A show figure blinks. Behind each eye a small lever turns this piece, and it turns the lid. Distances run along the hinge axis from the eye's centre; plus is toward the lever.

- The eye sits in a plastic cup with walls from 26 to 28.5 mm on both sides. This piece passes one wall and ends in the other.
- The lid is a plastic shell within the cup, 25 mm in radius, hinged at both sides. Its 4.1 mm bores have a flat 1.55 mm from the axis, and are glued to this piece with epoxy.
- A bronze bush with 4.02 mm bore lies from 32 to 40.
- The lever, 4 mm bore, lies from 46.5 to 52.5 and has one M3 set screw.
- Lid and lever must keep their angle to each other, also after refitting.
- Rated load: 0.33 N m, with a rod pulling 17 N up to 30 mm beyond the bush; double at a stall.
- Must not rust; no lubrication. 60 a year.

Angle is what matters here: if the lid slips on its shaft, the eye stays half open. Two flats in one plane settle it. A long one, 53.5 mm from the far end, keys the lid; a short one, 8 mm at the other end, takes the lever's set screw. Both lie 1.5 mm from the axis.

Between them 18.5 mm stays fully round, so the bush runs on an unbroken surface. The diameter is 3.96 mm, ground, for 0.06 mm of play in the bush. The total length of 80 mm reaches from inside the far cup wall to the lever's outer face.

The rod's pull bends the shaft at the bush with 17 N x 30 mm = 0.51 N m, or 84 MPa, and with the torque about 96 MPa. Where the short flat begins, the moment is less but so is the section, and the stress is about 100 MPa. A stall doubles that to some 200 MPa, barely under the 205 MPa or so of 304.

Stainless steel needs no coating, which would spoil the fit. The bar is turned and chamfered, then milled at both flats and ground.

The part in build123d (millimetres):

```python
"""Lid shaft. z = 0 is its far end, at -27.5 mm from the eye's centre, and z points toward the lever."""

from collections import namedtuple
from build123d import *

LID_R = (23, 25)
LID_SHAFT = 4
LID_FLAT = 0.5
CUP_R = (26, 28.5)
EYE_STAND = 34
Gearmotor = namedtuple("Gearmotor", "length width height end can can_length offset shaft out key holes screw deep crank_t hub_r boss")
MICRO = Gearmotor(46, 32, 25, 14.5, 24.4, 31, 0, 6, 18.5, 0, (18, 22), 3, 5, 6, 8, 0)
UP = (Align.CENTER, Align.CENTER, Align.MIN)


def bar(d, length, edge=0, bore=0):
    with BuildPart() as part:
        Cylinder(d / 2, length, align=UP)
        if edge:
            chamfer(part.edges().filter_by(GeomType.CIRCLE), edge)
        if bore:
            Cylinder(bore / 2, length, align=UP, mode=Mode.SUBTRACT)
    return part.part


LID_SHAFT_LENGTH = CUP_R[1] + EYE_STAND + MICRO.out - 1
LID_FLATS = ((0, CUP_R[1] + LID_R[1]), (LID_SHAFT_LENGTH - 8, LID_SHAFT_LENGTH))  # from and to; for the lid, and for the lever's set screw

with BuildPart() as part:
    add(bar(LID_SHAFT - 0.04, LID_SHAFT_LENGTH, 0.3))
    for start, end in LID_FLATS:
        with Locations((0, LID_FLAT - LID_SHAFT, start)):
            Box(LID_SHAFT, LID_SHAFT, end - start, align=UP, mode=Mode.SUBTRACT)

result = part.part
```
